We need something to hold the cell inside a palm-sized quadcopter, 200,000 a year. In mm from the rotor centre, ground z=0, nose −y:
- Cell: 20 wide, 40 long, 8 high, up to 0.5 over in width and length, swelling a tenth; underside z=8, front y=−17, slid in from the tail.
- Hull: bosses for 1.2 pan-head screws at (±12.8,±5.2), top z=12.9; front stops at y=−18.4, x=±10.2, up to z=13; tail wall (y=19) notched to z=5.3, x=±4.7 to ±9.3.
- Camera board below: top z=5.8, to be held down at x=±7.1, y=−7 and 5.2; its flex socket at y=−12.4 must be reached from above.
- Lens block: back face y=−23.9, z=8.2, needs backing.
- Flight board above: screw heads Ø2.3 down to z=17.4 at (−3.6,−10.6), (3.4,11.2).
- Arm wires: come in over the holder's sides to the flight board's edge around (±7.9,±8.1); holder no higher than z=15 under them.
- Two lead slots at y=20.4, x=−2.2 and 0.6, need shutting at z=17.9.
Crash load: 10 N toward the tail. Owners change cells by thumb.

A pouch cell varies and swells, so the bay is 20.7 by 40.6 by 8.8 mm, and two leaf jaws take up the side play by squeezing 0.35 mm each. I choose ABS, injection moulded, because jaws, catch and screw ears then come in one piece.

The catch is a 2 mm step behind the cell with a ramp toward the tail. It rides on two leaves of the floor, whose rear half is 1.3 mm thick and reaches down to z 6.7. Pressed down 2 mm over about 16.6 mm, they strain roughly 1.5 × 1.3 × 2 / 16.6² = 1.4 %, which ABS takes briefly. At the tail wall they then drop about 1.2 of the 1.4 mm above its notch. Leaves of 1 mm, like the rest of the floor, would miss the 10 N. The cell would push about 1.9 mm above the middle of the leaves, which average 4.4 mm wide (together I = 0.73 mm⁴, E about 2200 MPa), so the catch would drop 10 × 1.9 × 16.6² / (2 × 2200 × 0.73) = 1.6 mm of its 2 mm and the pouch's rounded edge would ride over it. At 1.3 mm the cell pushes about 2.05 mm above the middle, I is 1.61 mm⁴ and the drop is 10 × 2.05 × 16.6² / (2 × 2200 × 1.61) = 0.8 mm. Whether that holds 10 N needs a test.

A roof from z 16.8 to 17.8 keeps the pouch off the screw heads, which lie in its notches, and its rear end shuts the lead slots. Four feet press on the camera board, a window gives access to the flex socket, and a tongue stops 0.15 mm behind the lens. The floor is open under roof, ears and jaws, so the mould needs no slides.

CAD program (CadQuery, mm):

```python
"""Battery holder."""

import math
import cadquery as cq

DRAFT, LEAST_DRAFT = 1.0, 0.6
SEAM = 15
HULL_FRONT = -26.5
HEAD_D = 2.3
CLEAR_D = 1.45
BOSS_D = 3.0
BOARD_THICK = 0.8
FLIGHT_Z = 18.4
FLIGHT_SCREWS = [(-3.6, -10.6), (3.4, 11.2)]
CAMERA_Z = 5.0
CAMERA_PEGS = [(7.1, -7), (-7.1, -7), (-7.1, 12.8)]
CAMERA_PEG_D = 1.2
SENSOR = (7, 2.6)
CELL, CELL_Z, CELL_FRONT = (20, 40, 8), 8.0, -17
BAY = (20.7, 40.6, 8.8)  # takes an 802040 pack that is 0.5 over in width and length and has swollen by a tenth
HOLDER_WALL, CELL_SQUEEZE = 1.0, 0.35
HOLDER_RIM, RIM_FRONT, HOLDER_STOP = 9.4, -12.5, (19, 13)
FLEX_WINDOW_Y, FLEX_WINDOW = -13.7, (17.6, 6.4)
ROOF_WIDTH, ROOF_ENDS, ROOF_RAMP, BRIDGE = 9.6, (-11, 21.8), (1.2, 0.45), 6.8
EAR_X = 12.8
EAR_END = 13.4
EAR_TOP = 13.9
EAR_ROOT = 11.48
CHEEK_AT, CHEEK, CHEEK_GAP = (10.95, 5.2), (1.0, 3.5), 4.5
JAW_Y, JAW_TIP, JAW_Z, JAW_THICK = 14.5, 15.7, (10.2, 14.2), 0.95
CATCH_WIDTH, CATCH_HEIGHT, CATCH_RAMP = 17.2, 2.0, 4.4
LEAF_THICK = 1.3  # at 1.0 a crash of 10 N tips the catch from behind the cell
HOLDER_FEET = [(x, y) for x, _ in CAMERA_PEGS[:2] for y in (CAMERA_PEGS[0][1], CHEEK_AT[1])]
TONGUE_WIDTH, TONGUE_PLAY = 4.4, 0.15
HOLDER_Z = CELL_Z - HOLDER_WALL
BAY_HALF, CATCH_Y, ROOF_Z = BAY[0] / 2, CELL_FRONT + BAY[1], CELL_Z + BAY[2]
ROOF_TOP = ROOF_Z + HOLDER_WALL
EAR_Z = EAR_TOP - HOLDER_WALL
CHEEK_END, JAW_GRIP = CHEEK_AT[1] + CHEEK[1] / 2, CELL[0] / 2 - CELL_SQUEEZE


def pin(at, d, tip, root, draft=DRAFT):
    """An upright round boss or core pin: d across at the height tip, and thicker toward the height root."""
    length = abs(root - tip)
    base_radius = d / 2 + length * math.tan(math.radians(draft))
    cone = cq.Solid.makeCone(d / 2, base_radius, length, cq.Vector(*at, tip), cq.Vector(0, 0, root - tip))
    return cq.Workplane(obj=cone)


def pad(at, length, width, tip, root, draft=DRAFT):
    """An upright rib or core blade: length by width at the height tip, and thicker toward the height root."""
    grow = 2 * abs(root - tip) * math.tan(math.radians(draft))
    return (
        cq.Workplane("XY", origin=(*at, tip))
        .rect(length, width)
        .workplane(offset=root - tip)
        .rect(length + grow, width + grow)
        .loft(ruled=True)
    )


def wall_boss(at, d, tip, root, toward, draft=DRAFT):
    """A boss that is joined fully to the wall which lies at the angle toward."""
    wide = d + 2 * abs(root - tip) * math.tan(math.radians(draft))
    return (
        cq.Workplane("XY", origin=(2, 0, tip))
        .slot2D(4 + d, d)
        .workplane(offset=root - tip)
        .slot2D(4 + wide, wide)
        .loft(ruled=True)
        .rotate((0, 0, 0), (0, 0, 1), toward)
        .translate((*at, 0))
    )


def outward(at):
    return 0 if at[0] > 0 else 180


def holder_undersides():
    """The openings under the holder's roof with its ramp, under its bridge, its four ears and its two jaws."""
    low, (front, rear) = HOLDER_Z - 1, ROOF_ENDS
    openings = pad((0, (front + rear) / 2), ROOF_WIDTH + 0.2, rear - front + 0.2, ROOF_Z, low, LEAST_DRAFT)
    ramp = (
        cq.Workplane("YZ")
        .polyline([(rear - ROOF_RAMP[0], ROOF_Z), (rear + 0.1, ROOF_Z), (rear + 0.1, ROOF_Z + ROOF_RAMP[1])])
        .close()
        .extrude(ROOF_WIDTH / 2 + 0.1, both=True)
    )
    openings = (
        openings.union(ramp)
        .union(pad((0, 0), 2 * CHEEK_AT[0] - CHEEK[0], BRIDGE + 0.2, ROOF_Z, low, LEAST_DRAFT))
        .union(pad((0, 0), 2 * EAR_X, CHEEK_GAP, ROOF_Z, low, LEAST_DRAFT))
    )
    for x in (1, -1):
        for y in (CHEEK_AT[1], -CHEEK_AT[1]):
            openings = openings.union(
                pad((x * (EAR_ROOT + BOSS_D / 2), y), BOSS_D, CHEEK[1] + 0.3, EAR_Z, low, LEAST_DRAFT)
            )
        edge = [(BAY_HALF - 0.15, CHEEK_END), (JAW_GRIP - 0.25, JAW_TIP + 0.1), (EAR_X, JAW_TIP + 0.1), (EAR_X, CHEEK_END)]
        openings = openings.union(
            cq.Workplane("XY", origin=(0, 0, low))
            .polyline([(x * u, v) for u, v in edge[::-x]])
            .close()
            .extrude(JAW_Z[0] - low)
        )
    return openings


def catch_hollow():
    """The coring under the ramp of the battery's catch."""
    start, end = CATCH_Y + HOLDER_WALL, CATCH_Y + CATCH_RAMP - 0.4
    return (
        cq.Workplane("YZ")
        .polyline([(start - 0.1, HOLDER_Z - 1), (end, HOLDER_Z - 1), (end, HOLDER_Z), (start, HOLDER_Z + CATCH_HEIGHT - 0.3)])
        .close()
        .extrude(CATCH_WIDTH / 2 - HOLDER_WALL, both=True)
    )


side, front, lens_back = CHEEK_AT[0] + CHEEK[0] / 2 + 0.15, CELL_FRONT - HOLDER_WALL - 0.2, HULL_FRONT + SENSOR[1] + TONGUE_PLAY

# the floor ends in two leaf springs, which carry the catch
half = [(TONGUE_WIDTH / 2, lens_back), (TONGUE_WIDTH / 2, front), (CELL[0] / 2 - 0.3, front), (side, RIM_FRONT - 0.1),
        (side, CHEEK_END), (BAY_HALF - 0.15, CHEEK_END), (CATCH_WIDTH / 2, ROOF_ENDS[1] - 1), (CATCH_WIDTH / 2, CATCH_Y + CATCH_RAMP)]
window = (
    cq.Workplane("XY", origin=(0, FLEX_WINDOW_Y, HOLDER_Z))
    .rect(*FLEX_WINDOW)
    .extrude(HOLDER_WALL)
    .edges("|Z")
    .fillet(0.5)
)
holder = (
    cq.Workplane("XY", origin=(0, 0, HOLDER_Z))
    .polyline(half + [(-x, y) for x, y in half[::-1]])
    .close()
    .extrude(HOLDER_WALL)
    .cut(window)
)

# the floor's rear half, with the leaves, is thicker and grows downward
leaves = [(side, CHEEK_GAP / 2), *half[4:]]
holder = holder.union(
    cq.Workplane("XY", origin=(0, 0, CELL_Z - LEAF_THICK))
    .polyline(leaves + [(-x, y) for x, y in leaves[::-1]])
    .close()
    .extrude(LEAF_THICK)
)

# the cell rides over the catch's ramp going in; a thumb presses the ramp down to let it out
crest = CELL_Z + CATCH_HEIGHT
holder = holder.union(
    cq.Workplane("YZ")
    .polyline([(CATCH_Y, CELL_Z), (CATCH_Y + CATCH_RAMP, CELL_Z), (CATCH_Y + 0.7, crest), (CATCH_Y, crest)])
    .close()
    .extrude(CATCH_WIDTH / 2, both=True)
)

# end stop, the pad behind the lens, and feet that hold the camera board down
holder = holder.union(pad((0, CELL_FRONT - HOLDER_WALL / 2 - 0.1), HOLDER_STOP[0], HOLDER_WALL, HOLDER_STOP[1], CELL_Z))
holder = holder.union(pad((0, (lens_back + front) / 2 + 0.25), HOLDER_WALL, front - lens_back + 0.4, HOLDER_RIM, CELL_Z))
for at in HOLDER_FEET:
    holder = holder.union(pin(at, 2 * CAMERA_PEG_D, CAMERA_Z + BOARD_THICK, HOLDER_Z))

for x in (1, -1):
    holder = holder.union(
        pad((x * CHEEK_AT[0], (RIM_FRONT - CHEEK_END) / 2), HOLDER_WALL, -RIM_FRONT - CHEEK_END, HOLDER_RIM, CELL_Z)
    )
    # cheeks stand between cell and screws; each carries the bridge and a forked ear, and steps down under the arm's wires
    for y in (1, -1):
        near = CHEEK_GAP / 2 - 0.1
        cheek = pad((x * CHEEK_AT[0], y * (near + CHEEK_END) / 2), CHEEK[0], CHEEK_END - near, ROOF_TOP, CELL_Z, LEAST_DRAFT)
        step = pad((x * CHEEK_AT[0], y * CHEEK_END), 3, 5.4, SEAM, FLIGHT_Z)
        fork = (
            cq.Workplane("XY", origin=(x * EAR_END, y * CHEEK_AT[1], EAR_Z))
            .slot2D(2 * (EAR_END - EAR_X) + CLEAR_D, CLEAR_D)
            .extrude(HOLDER_WALL)
        )
        ear = (
            cq.Workplane("XY", origin=(x * (EAR_END + CHEEK_AT[0]) / 2, y * CHEEK_AT[1], EAR_Z))
            .rect(EAR_END - CHEEK_AT[0], CHEEK[1])
            .extrude(HOLDER_WALL)
            .cut(fork)
        )
        holder = holder.union(cheek).cut(step).union(ear)
    # a spring jaw, drawn slack, keeps the cell from rattling
    root, back = BAY_HALF + 0.1, JAW_GRIP + JAW_THICK
    leaf = [(root, CHEEK_END - 0.5), (JAW_GRIP, JAW_Y - 0.5), (JAW_GRIP, JAW_Y), (back - 0.5, JAW_TIP), (back, JAW_TIP),
            (back, JAW_Y - 0.5), (root + JAW_THICK, CHEEK_END - 0.5)]
    holder = holder.union(
        cq.Workplane("XY", origin=(0, 0, JAW_Z[0]))
        .polyline([(x * u, v) for u, v in leaf[::-x]])
        .close()
        .extrude(JAW_Z[1] - JAW_Z[0], taper=LEAST_DRAFT)
    )

# the roof keeps the pouch 0.6 below the flight board's screw heads, which lie in its notches, and shuts the power lead's slots
holder = holder.union(pad((0, sum(ROOF_ENDS) / 2), ROOF_WIDTH, ROOF_ENDS[1] - ROOF_ENDS[0], ROOF_TOP, ROOF_Z))
holder = holder.union(pad((0, 0), 2 * CHEEK_AT[0] - 0.2, BRIDGE, ROOF_TOP, ROOF_Z))
for at in FLIGHT_SCREWS:
    holder = holder.cut(wall_boss(at, HEAD_D + 0.4, ROOF_Z - 0.1, FLIGHT_Z, outward(at)))
holder = holder.cut(holder_undersides()).cut(catch_hollow())

result = holder
```
